- Carries the motion of a circuit breaker's main shaft out through the side wall to a lever, which moves the cubicle's interlock rod. There is one on each side, and 6,000 are needed a year.
- Datum: end face of the main shaft; distances run outward along its axis.
- Main shaft: its end is bored 16 mm, 22 deep, and has a 5 mm cross hole 12.25 mm inside the end face.
- Wall bush: plastic, 23.6 mm bore, from 28.5 to 40.5 mm.
- Lever: 4 mm mild steel plate with a 14.2 mm hole, inner face at 86 mm. The rod acts 42 mm from the axis. Seen from outside, the levers of the two sides lean opposite ways from the cross hole.
- Motion: 45° each way, 10,000 times, in step with the main contacts.
- The rod's force is not fixed yet; state the stress per 100 N.
- Indoor air.

One turned piece in S235 serves both sides, because the lever's angle is only set when the lever is welded on. S235 welds without preheating.

- A 15.95 mm spigot, 20 long, enters the main shaft. A 5 mm hole through it, 12.25 mm from the shoulder, lines up with the main shaft's own, so a cross pin takes the torque and the lever can't slip out of step with the contacts.
- The 23 mm body rests its shoulder on the main shaft's end, which sets the lever at 86 mm. It has 0.3 mm of room all round in the bush.
- A 14 mm tenon, 4 long, fills the lever's hole. Its 1 mm chamfer leaves a groove for the weld.

The spigot at the shoulder is the weak section. If the bush gives no support, 100 N at the lever, 88 mm out, makes 8.8 N m there: 32 × 8,800 / (π × 15.95³) = 22 MPa in bending. Acting 42 mm from the axis, the same 100 N also twists it with 4.2 N m: 16 × 4,200 / (π × 15.95³) = 5.3 MPa in shear. Together they make √(22² + 3 × 5.3²) = 24 MPa per 100 N.

The part in build123d (millimetres):

```python
"""Side shaft. z = 0 meets the end of the main shaft."""

from build123d import *

POLE_PITCH = 210
MAIN_L = 488
SHAFT_NUT_H = 8
ARM_T = 5
ARM_GAP = 25
SIDE_LEVER_X = 330
SIDE_LEVER_T = 4
SIDE_SHAFT_D = 23
COLLAR_X = (POLE_PITCH + ARM_GAP / 2 + ARM_T, MAIN_L / 2 - SHAFT_NUT_H)
SIDE_PIN_X = sum(COLLAR_X) / 2


def outline(corners):
    """A polygon; a third number rounds that corner."""
    with BuildSketch() as sketch:
        Polygon(*[c[:2] for c in corners], align=None)
        for c in corners:
            if len(c) > 2:
                fillet(sketch.vertices().sort_by_distance((c[0], c[1], 0))[0], c[2])
    return sketch.sketch


def half_section(corners):
    """An outline of (radius, z) to revolve."""
    return Plane.XZ * outline(corners)


def stepped(z, *steps):
    """The half section of a shaft that starts at z, from (diameter, length)."""
    corners = [(0, z)]
    for d, length in steps:
        corners += [(d / 2, z), (d / 2, z + length)]
        z += length
    return half_section(corners + [(0, z)])


def rims(builder, *levels):
    """The round edges at both ends of a turned piece, or at these of its levels."""
    groups = builder.edges().filter_by(GeomType.CIRCLE).group_by(Axis.Z)
    return [edge for level in levels or (0, -1) for edge in groups[level]]


def cross_hole(d, z, angle=0, length=200):
    with Locations(Pos(0, 0, z) * Rot(0, 0, angle) * Rot(0, 90, 0)):
        Cylinder(d / 2, length, mode=Mode.SUBTRACT)


RUN = 0.05

with BuildPart() as shaft:
    revolve(stepped(-20, (16 - RUN, 20), (SIDE_SHAFT_D, SIDE_LEVER_X - MAIN_L / 2), (14, SIDE_LEVER_T)), Axis.Z)
    chamfer(rims(shaft), 1)
    cross_hole(5, SIDE_PIN_X - MAIN_L / 2, 90)

result = shaft.part
```
